- Winds a 1.2 mm stainless steel rope that swings a drum of 45 mm pitch radius, at a ratio of 3.75.
- The drum swings 150 degrees. The rope makes three turns here, and its middle carries a 3.2 mm swaged ball that must not slip.
- Heights from the lower bearing's face. The upper bearing's face is at 25.8. Inner rings: 8 mm bore, 10.6 mm outside.
- The rope's middle lies at 17.4.
- Shaft: 8 mm, with a flat centred at 4.9.
- The capstan turns in a round pocket 27 mm across.
- Rope legs pull up to 210 and 10 N; torque 2.4 N m.
- 300 a year, room air.

A ratio of 3.75 against 45 mm asks for a pitch radius of 12 mm, twenty rope diameters across, which is kind to the rope. With the rope on it the capstan measures 25.2 mm and clears the pocket by 0.9 mm a side.

A helical groove of 1.35 mm lead keeps 0.15 mm between turns, so they don't rub. The ball drops into a 3.3 mm pocket, to which the rope dips in a rounded slot. It lies so deep that its top is 0.1 mm below the neighbouring turns, which pass over it freely.

The length is 25.6 mm, which leaves 0.2 mm of end play. Bosses of 10.5 mm at both ends touch only the bearings' inner rings. An M4 set screw on the shaft's flat passes on the torque.

I turn it from stainless 304, which won't rust against the stainless rope, cut the groove on the lathe, and mill pocket and slot.

The part in CadQuery (millimetres):

```python
"""Extension capstan."""

from math import acos, cos, degrees, radians, sin
import cadquery as cq

EDGE = 0.5
Z_CARRIAGE = 178
Z_BLOCK = 150
CAPSTAN_BEARING = (8, 16, 5)
BEARING_LIP = 1.1
ROPE_D, ROPE_LEAD, CAPSTAN_PITCH_R = 1.2, 1.35, 12
CAPSTAN_D, CAPSTAN_ROOT_D, CAPSTAN_TIP, CAPSTAN_BOSS_D, RELIEF_D, END_PLAY = 23.5, 22.7, 0.4, 10.5, 22, 0.2
SPINDLE_D = CAPSTAN_BEARING[0]
EXTENSION_ROPE = dict(z=168.5)
BALL_D = 3.2
BALL_HOLE = 3.3
BALL_SINK = 2.3
BALL_SLOT_W = 1.6
CAPSTAN_RAMP_R = 6


def polar(radius, angle):
    return radius * cos(radians(angle)), radius * sin(radians(angle))


def stepped(steps, base, side=1):
    """Corner points (r, z) of a stepped outside (side 1) or bore (side -1), with its edges chamfered."""
    points = [(steps[0][0] / 2 - side * EDGE, 0), (steps[0][0] / 2, EDGE)]
    for (d, top), (following, _) in zip(steps, steps[1:]):
        a, b, z = d / 2, following / 2, top - base
        edge = EDGE if abs(b - a) > 1 else 0.3
        if abs(b - a) < edge:
            points += [(a, z - EDGE), (b, z + EDGE)]
        elif (b - a) * side > 0:
            points += [(a, z), (b - side * edge, z), (b, z + edge)]
        else:
            points += [(a, z - edge), (a - side * edge, z), (b, z)]
    r, z = steps[-1][0] / 2, steps[-1][1] - base
    return points + [(r, z - EDGE), (r - side * EDGE, z)]


def half_section(points):
    return cq.Workplane("XZ").polyline(points).close()


def ball_dip(pitch_r, ramp_r):
    """The angle over which the rope dips from its track to a ball."""
    return degrees(acos(1 - BALL_SINK / (pitch_r - ramp_r)))


def ball_slot(z, pitch_r, ramp_r):
    """The rope's slot through a ball's pocket on +x: flat under the ball, then rounded up to the track, and out along its tangent."""
    dip, track = ball_dip(pitch_r, ramp_r), pitch_r - ROPE_D / 2 + 0.02
    floor = track - BALL_SINK
    corner = (track - floor * cos(radians(dip))) / sin(radians(dip))
    x, y = (a + b for a, b in zip(polar(track, dip), polar(4, dip + 90)))
    return (
        cq.Workplane("XY", origin=(0, 0, z))
        .polyline([(x, y), (floor, corner), (floor, -corner), (x, -y), (pitch_r, -y), (pitch_r, y)])
        .close()
        .extrude(BALL_SLOT_W / 2, both=True)
        .edges("|Z").edges(">>X[-2]")
        .fillet(ramp_r - ROPE_D / 2)
    )


def ball_pocket(z, pitch_r):
    """The pocket for a ball on +x."""
    bottom = pitch_r - BALL_SINK - BALL_D / 2
    return cq.Workplane("YZ", origin=(bottom, 0, z)).circle(BALL_HOLE / 2).extrude(pitch_r + 2 - bottom)


EXTENSION_CAPSTAN = dict(base=Z_BLOCK + BEARING_LIP, screw=156, relief=(160, 162.5), crown=175, top=Z_CARRIAGE - BEARING_LIP - END_PLAY,
                         middle=EXTENSION_ROPE["z"])


def capstan_steps(sizes):
    low, high = sizes["relief"]
    return [(CAPSTAN_BOSS_D, sizes["base"] + 1), (CAPSTAN_D, low), (RELIEF_D, high), (CAPSTAN_D, sizes["crown"]), (CAPSTAN_BOSS_D, sizes["top"])]


sizes = EXTENSION_CAPSTAN

base, root, depth = sizes["base"], CAPSTAN_ROOT_D / 2, (CAPSTAN_D - CAPSTAN_ROOT_D) / 2 + 0.05
middle = sizes["middle"] - base
vee = half_section([(root, -CAPSTAN_TIP / 2), (root + depth, -CAPSTAN_TIP / 2 - depth), (root + depth, CAPSTAN_TIP / 2 + depth), (root, CAPSTAN_TIP / 2)])
turn = vee.sweep(cq.Wire.makeHelix(ROPE_LEAD, ROPE_LEAD, root), isFrenet=True)
first = int((sizes["relief"][1] - sizes["middle"] - 0.6) // ROPE_LEAD)
last = int((sizes["crown"] - sizes["middle"] + 0.6) // ROPE_LEAD)

capstan = half_section(
    stepped(capstan_steps(sizes), base) + [(SPINDLE_D / 2, sizes["top"] - base), (SPINDLE_D / 2, 0)]
).revolve(360, (0, 0, 0), (0, 1, 0))
for k in range(first, last + 1):
    capstan = capstan.cut(turn.translate((0, 0, middle + k * ROPE_LEAD)))

screw_hole = cq.Workplane("YZ", origin=(0, 0, sizes["screw"] - base)).circle(4 / 2).extrude(CAPSTAN_D / 2)
result = (
    capstan
    .cut(screw_hole)
    .cut(ball_slot(middle, CAPSTAN_PITCH_R, CAPSTAN_RAMP_R))
    .cut(ball_pocket(middle, CAPSTAN_PITCH_R))
)
```
